The leaning top of a robot's column needs a rear cover that also carries its emergency stop. Two bars bend back by 38 degrees; distances run up the slope from the end of that bend, 1,030 mm above the floor, and depths from the front face. The bars are 16 mm wide, reach 49 mm deep and end 140 mm up. Standoffs on them, with M4 threads, end 57 mm deep, 54 mm each side of the middle, 45 and 114 mm up. The front face is curved across to a radius of 260 mm, and depths count from its middle. The front shell is 187 mm wide and ends 176 mm up with 44 mm corners; below, a vertical cover meets this one at the start of the 165 mm bend. A plate inside fills the first 19 mm of depth, but for a cable opening 44 mm wide on the centre line, from 19 to 109 mm up. The stop has a 16 mm thread, a 30 mm head and 34 mm of body, and gets slapped with 100 N. A push button and a socket, also 16 mm, go with it, all at least 950 mm above the floor. 300 a year.

This is a 3 mm black ABS shell, thermoformed, then routed and drilled. Its raised middle is 60 mm deep with a flat back, so the 34 mm stop ends 7 mm short of the plate inside, and its plugs reach into the plate's cable opening. The flanks lean 20 degrees for release, and the rim turns forward to 16 mm behind the white face.

The stop sits alone on the centre line, 88 mm up the slope and about 1,060 mm above the floor, between the two rows of screws. Taken as a strip 108 mm long, with 92 mm of width left beside the hole, the face sees 20 MPa from a 100 N slap, about half of what ABS stands. The bare shell would put only black behind the red head, where ISO 13850 asks for yellow as far as practicable: so a yellow self-adhesive disc, 50 mm across with a 16.2 mm hole, goes on the flat back before the stop is fitted, and shows 10 mm all round the head. Button and socket lie 28 mm to each side, 30 mm up the slope, so a hand going for the stop doesn't meet them. All three holes are 16.2 mm; the four screw holes are 5.5 mm for M4.

The model, in FreeCAD:

```python
"""Hood back, as it stands on the robot: z = 0 is the floor, the front is -y, and the middle of the front face lies at y = -260 below the bend.
SLOPE has its origin at the end of the bend: x across, y up the slope, z out of the front face."""

import math
import FreeCAD as App
import Part
from FreeCAD import Vector

BASE_R = 260
WALL = 3
SEAM = 0.5
KNEE_Z = 928  # seam between column and hood, where the column starts to lean back
KNEE_R = 165
LEAN = 38
HOOD_TOP = 1168
HOOD_CORNER = 44
SCOOP_X = 220  # half the column's width at its foot, where its edge starts to curve in
SCOOP_ARCS = [(80, 38), (140, 76), (620, 86), (4300, 90)]  # radius, and slope at the arc's end
EDGE_WALL = 2.9  # the sheet of hood and backs thins where it is drawn round their edges
BACK_STEEP = 62
CREASE = 12
HEEL = 4
HOOD_BACK_LIP = 16  # depth of the black cover's edge under the white face
BACK_FACE = 24  # and of its hollow face
HUMP_DEPTH, HUMP_HALF, HUMP_SLOPE, HUMP_END, HUMP_CORNER, HUMP_ROUND = 60, 64, 20, 148, 12, 8  # room for the frame
CLEAR = {3: 3.4, 4: 4.5, 5: 5.5, 6: 6.6, 8: 9}  # clearance holes
UPRIGHT_X = 54
BACK_SCREW_SS = (45, 114)
STOP_BUTTON_S = 88  # a yellow disc, 50 across, is stuck on under the stop
STOP_BUTTON_HOLE = 16.2
RELEASE_AT = (28, 30)
OUTLET_AT = (-28, 30)
SIDES = (1, -1)  # the robot's left, then its right


def sin(degrees):
    return math.sin(math.radians(degrees))


def cos(degrees):
    return math.cos(math.radians(degrees))


def tan(degrees):
    return math.tan(math.radians(degrees))


SLOPE = App.Placement(Vector(0, KNEE_R * (1 - cos(LEAN)) - BASE_R, KNEE_Z + KNEE_R * sin(LEAN)),
                      App.Rotation(Vector(1, 0, 0), 90 - LEAN))
KNEE = Vector(0, KNEE_R - BASE_R, KNEE_Z)  # the bend's axis runs through here, along x
KNEE_DIR = Vector(-1, 0, 0)

OVERRUN = 25  # the forming tools run on past the seams

# half the column's width at the seam, where the scoop has run out
COLUMN_HALF = SCOOP_X
start = 0
for radius, end in SCOOP_ARCS:
    COLUMN_HALF += radius * (sin(start) - sin(end))
    start = end


def under_face(x, z, depth):
    """The point at this depth under the white face that lies at x, z from the front, and the face's normal there."""
    reach = math.sqrt((BASE_R - depth) ** 2 - x * x)
    knee = KNEE_R - BASE_R + reach
    rise = min(max(z - KNEE_Z, 0), knee * sin(LEAN))
    lean = math.degrees(math.asin(rise / knee))
    y = KNEE_R - BASE_R - knee * cos(lean) + max(z - KNEE_Z - rise, 0) * tan(LEAN)
    return Vector(x, y, z), Vector(x, -reach * cos(lean), reach * sin(lean)).normalize()


def bend(section):
    """A level section at the seam, drawn down past the seam and up round the bend."""
    return section.revolve(KNEE, KNEE_DIR, LEAN).fuse(section.extrude(Vector(0, 0, -OVERRUN)))


def core(depth):
    """All that lies deeper than this under the white face."""
    r = BASE_R - depth
    half = COLUMN_HALF + OVERRUN
    back = KNEE_R - BASE_R - 10
    reach = math.sqrt(r * r - half * half)
    left, right = Vector(-half, -reach, KNEE_Z), Vector(half, -reach, KNEE_Z)
    front = Part.Arc(left, Vector(0, -r, KNEE_Z), right).toShape()
    rest = Part.makePolygon([right, Vector(half, back, KNEE_Z), Vector(-half, back, KNEE_Z), left])
    section = Part.Face(Part.Wire([front] + rest.Edges))
    slope = section.rotated(KNEE, KNEE_DIR, LEAN).extrude(Vector(0, sin(LEAN), cos(LEAN)) * 320)
    return bend(section).fuse(slope).removeSplitter()


def outline(foot, grow=0):
    """The front view of the hood from this height up, drawn through from front to back."""
    half, top = COLUMN_HALF + grow, HOOD_TOP + grow
    body = Part.makeBox(2 * half, BASE_R + 30, top - foot, Vector(-half, -BASE_R - 20, foot))
    corners = [e for e in body.Edges if e.CenterOfMass.z > top - 1 and abs(e.CenterOfMass.x) > half - 1]
    return body.makeFillet(HOOD_CORNER + grow, corners)


def edge_stations(depth):
    """Stretches of the left edge, each a row of: point, normal of the face, and slope of the edge in the front view."""
    def laid(line):
        return [(*under_face(x, z, depth), a) for x, z, a in line]

    x, z = COLUMN_HALF - HOOD_CORNER, HOOD_TOP - HOOD_CORNER
    start = KNEE_Z - OVERRUN - 5
    side = [(COLUMN_HALF, start + (z - start) * k / 16, 90) for k in range(17)]
    corner = [(x + HOOD_CORNER * sin(a), z + HOOD_CORNER * cos(a), a) for a in range(90, -1, -15)]
    return [laid(side), laid(corner), laid([(x * k / 3, HOOD_TOP, 0) for k in (3, 2, 1, 0)])]


def edge_curve(rise, steep, sunk=0):
    """Section of a turned edge, as outward and up from the outline: the round that leaves the face, and the heel that turns out into the scrap."""
    r = rise / (cos(CREASE) - cos(steep))
    crown = [((r - sunk) * sin(a) - r * sin(steep), (r - sunk) * cos(a) - r * cos(steep)) for a in (0, steep / 2, steep)]
    heel = [(HEEL * sin(steep) - (HEEL + sunk) * sin(a), HEEL * cos(steep) - (HEEL + sunk) * cos(a)) for a in (steep, (steep + CREASE) / 2, CREASE)]
    return crown, heel


def turned_edges(depth, rise, steep, sunk):
    """Cutters for a turned edge, which starts at this depth on the outline and climbs by rise to the shell's face."""
    def section(point, normal, slope):
        away = normal.cross(Vector(sin(slope), 0, cos(slope)).cross(normal)).normalize()
        up = normal * math.copysign(1, rise)
        crown, heel = edge_curve(abs(rise), steep, sunk)
        rest = [heel[2], (heel[2][0] + 16, heel[2][1] - 16 * tan(CREASE)), (28, 16), (crown[0][0], 16), crown[0]]
        crown, heel, rest = ([point + away * u + up * v for u, v in row] for row in (crown, heel, rest))
        return Part.Wire([Part.Arc(*crown).toShape(), Part.Arc(*heel).toShape()] + Part.makePolygon(rest).Edges)

    cutters = [Part.makeLoft([section(*station) for station in stretch], True, False, False, 8)
               for stretch in edge_stations(depth)]
    return cutters + [cutter.mirror(Vector(0, 0, 0), Vector(1, 0, 0)) for cutter in cutters]


def rounded_rectangle(half_x, half_y, r, z):
    """A wire round the z axis, at this height."""
    x, y = half_x - r, half_y - r
    centres = [Vector(x, y, z), Vector(-x, y, z), Vector(-x, -y, z), Vector(x, -y, z)]
    arcs = [Part.Arc(Part.Circle(c, Vector(0, 0, 1), r), k * math.pi / 2, (k + 1) * math.pi / 2)
            for k, c in enumerate(centres)]
    edges = []
    for k, arc in enumerate(arcs):
        edges += [arc.toShape(), Part.LineSegment(arc.EndPoint, arcs[(k + 1) % 4].StartPoint).toShape()]
    return Part.Wire(edges)


def hump(sunk):
    """The raised middle of the black cover."""
    inset = sunk * tan(45 - HUMP_SLOPE / 2)
    levels = [(HUMP_DEPTH - sunk, -inset), (HOOD_BACK_LIP, (HUMP_DEPTH - sunk - HOOD_BACK_LIP) * tan(HUMP_SLOPE) - inset)]
    r = HUMP_ROUND - sunk

    # level section, with its two rear corners rounded
    x, y = HUMP_HALF - inset, HUMP_DEPTH - sunk - BASE_R
    t = r * tan(45 - HUMP_SLOPE / 2)
    middle = 45 + HUMP_SLOPE / 2
    flank = [
        (HUMP_HALF + levels[1][1], HOOD_BACK_LIP - BASE_R),
        (x + t * sin(HUMP_SLOPE), y - t * cos(HUMP_SLOPE)),
        (x - t + r * cos(middle), y - r + r * sin(middle)),
        (x - t, y),
    ]
    a = [Vector(u, v, KNEE_Z) for u, v in flank]
    b = [Vector(-u, v, KNEE_Z) for u, v in flank]
    curves = [
        Part.LineSegment(a[0], a[1]),
        Part.Arc(a[1], a[2], a[3]),
        Part.LineSegment(a[3], b[3]),
        Part.Arc(b[3], b[2], b[1]),
        Part.LineSegment(b[1], b[0]),
        Part.LineSegment(b[0], a[0]),
    ]
    section = Part.Face(Part.Wire([c.toShape() for c in curves]))

    # upper end, drawn on the slope
    end = Part.makeLoft([rounded_rectangle(HUMP_HALF + grow, HUMP_END + grow, HUMP_CORNER + grow, -depth)
                         for depth, grow in reversed(levels)], True, True)
    end = end.makeFillet(r, [e for e in end.Edges if e.CenterOfMass.z < sunk - HUMP_DEPTH + 1])
    end = end.common(Part.makeBox(400, 200, 100, Vector(-200, 0, -100)))
    end = end.transformed(SLOPE.toMatrix())

    return bend(section).fuse(end).removeSplitter().common(core(BACK_FACE - sunk - 1))


def black_body(inner):
    """Back of the hood: the outside, or the inside of the wall."""
    sunk, lip = WALL * inner, HOOD_BACK_LIP
    body = core(lip - 2 * WALL - 2 - inner).cut(core(BACK_FACE - sunk))
    body = body.common(outline(KNEE_Z - 2 * OVERRUN, 6))
    body = body.fuse(hump(sunk)).removeSplitter()

    def at_foot(edge):
        """Whether the edge runs where the hump rises from the hollow face."""
        p = edge.valueAt((edge.FirstParameter + edge.LastParameter) / 2)
        if abs(p.x) > HUMP_HALF + 16 or p.z > HOOD_TOP:
            return False
        return (under_face(p.x, p.z, BACK_FACE - sunk)[0] - p).Length < 0.01

    body = body.makeFillet(HEEL + sunk, [e for e in body.Edges if e.Length > 5 and at_foot(e)])
    for cutter in turned_edges(lip, lip - BACK_FACE, BACK_STEEP, EDGE_WALL * inner):
        body = body.cut(cutter)
    return body.removeSplitter()


shell = black_body(False).cut(black_body(True))
shell = shell.common(outline(KNEE_Z + SEAM / 2))

holes = [(s * UPRIGHT_X, along, CLEAR[5]) for along in BACK_SCREW_SS for s in SIDES]
# 16 mm panel devices, all over 950 above the floor
holes += [(x, along, STOP_BUTTON_HOLE) for x, along in ((0, STOP_BUTTON_S), RELEASE_AT, OUTLET_AT)]
for x, along, diameter in holes:
    drill = Part.makeCylinder(diameter / 2, 10, Vector(x, along, -HUMP_DEPTH - 5))
    shell = shell.cut(drill.transformed(SLOPE.toMatrix()))

result = shell.removeSplitter()
Part.show(result)
```
